The battery socket's two live terminals are bare on top, and the drone is washed with a hose. Design a cover that comes off by hand for service.

Heights are from the socket's base. The terminals sit in a plastic block, 52 by 22 mm, whose top is at 13 mm. A mounting flange reaches 6 mm up beside it. Two copper bars, 18 by 4 mm and 26 mm apart between centres, leave through one long side with their tops flush with the block. The screw heads rise 6.4 mm above it. Along the other long side the socket's housing leaves a gap of only 2.1 mm.

The voltage is 66.6 V. Expect dust, water, farm chemicals and warm terminals. 1,000 a year.

A cover that grips by its own stretch needs no screws near live metal. EPDM insulates, stands water and weather, and keeps its pull; it is pressed in a shut mould.

Inside, the boot measures 50 by 21 mm, 2 mm less than the block in length and 1 mm less in width. Rubber mouldings of this length commonly vary by 0.4 to 0.8 mm either way, so of boots only 0.4 mm smaller than the block some would sit loose, and a hose could wash them off live metal. At 50 mm, even the longest is 1.2 mm shorter than the block. Outside, the boot measures 54 by 25 mm at the foot. The boot reaches down to the flange at 6 mm, which gives 7 mm of grip on three sides; on the fourth the bars take up 36 of the block's 52 mm. The walls are about 2 mm, as much as the gap beside the housing allows.

The inside is 20 mm up, 0.6 mm above the screw heads, and the roof adds 2 mm. Two notches, open below, let the boot drop over the bars and close on their tops and sides. Straight notches would leave nothing to hook the greased boot down on that side. So below the bars, from 6 to 9 mm up, each notch narrows by 2 mm a side, and these 2 mm lips snap under the copper and still pull off by hand. The boot also stretches 1 mm outward at each end, which would open a gap beside the bars if the notches were as wide as the copper: each notch's outer edge stands 1 mm further in, which makes the notch 17 mm wide, and 13 mm between its lips. Grease packed inside shuts out the water that a stretched edge alone might pass.

The part in CadQuery (millimetres):

```python
"""Socket boot. Stretched over the socket's terminals, and packed with silicone grease."""

import cadquery as cq

TERMINALS = [*((s * 13, y) for y in (42, 28) for s in (1, -1)), *((s * 44, y) for s in (1, -1) for y in (42, 23, 4, -15))]  # only the x of the first two is used here: the middles of the two bars
BUS_T = 4
BUS_W = 18
BUS_Z = 9
BUS_Y = 25.8
SOCKET_BLOCK = (52, 22)
BOOT_ROOM = (50, 21)  # the boot's inside before it is stretched over the block
BOOT_LIP = 2  # snaps under a bar, on each side of its notch


def rect(w, h, r):
    return cq.Sketch().rect(w, h).vertices().fillet(r)


def boot_room():
    width, length = BOOT_ROOM
    stretch = (SOCKET_BLOCK[0] - width) / 2  # carries each notch's outer edge out to the bar's
    notches = [(x - s * stretch / 2, BUS_Y + length / 2) for s, (x, _) in zip((1, -1), TERMINALS)]
    return (
        cq.Workplane("XY", origin=(0, BUS_Y, 6))
        .placeSketch(rect(width, length, 2))
        .extrude(BUS_Z + BUS_T + 7 - 6)
        .union(
            cq.Workplane("XY", origin=(0, 0, BUS_Z))
            .pushPoints(notches)
            .rect(BUS_W - stretch, 8)
            .extrude(BUS_T)
        )
        .union(
            cq.Workplane("XY", origin=(0, 0, 6))
            .pushPoints(notches)
            .rect(BUS_W - stretch - 2 * BOOT_LIP, 8)
            .extrude(BUS_Z - 6)
        )
    )


width, length = BOOT_ROOM
boot = (
    cq.Workplane("XY", origin=(0, BUS_Y, 6))
    .placeSketch(rect(width + 4, length + 4, 4))
    .extrude(BUS_Z + BUS_T + 9 - 6, taper=1)
    .cut(boot_room())
)

result = boot
```
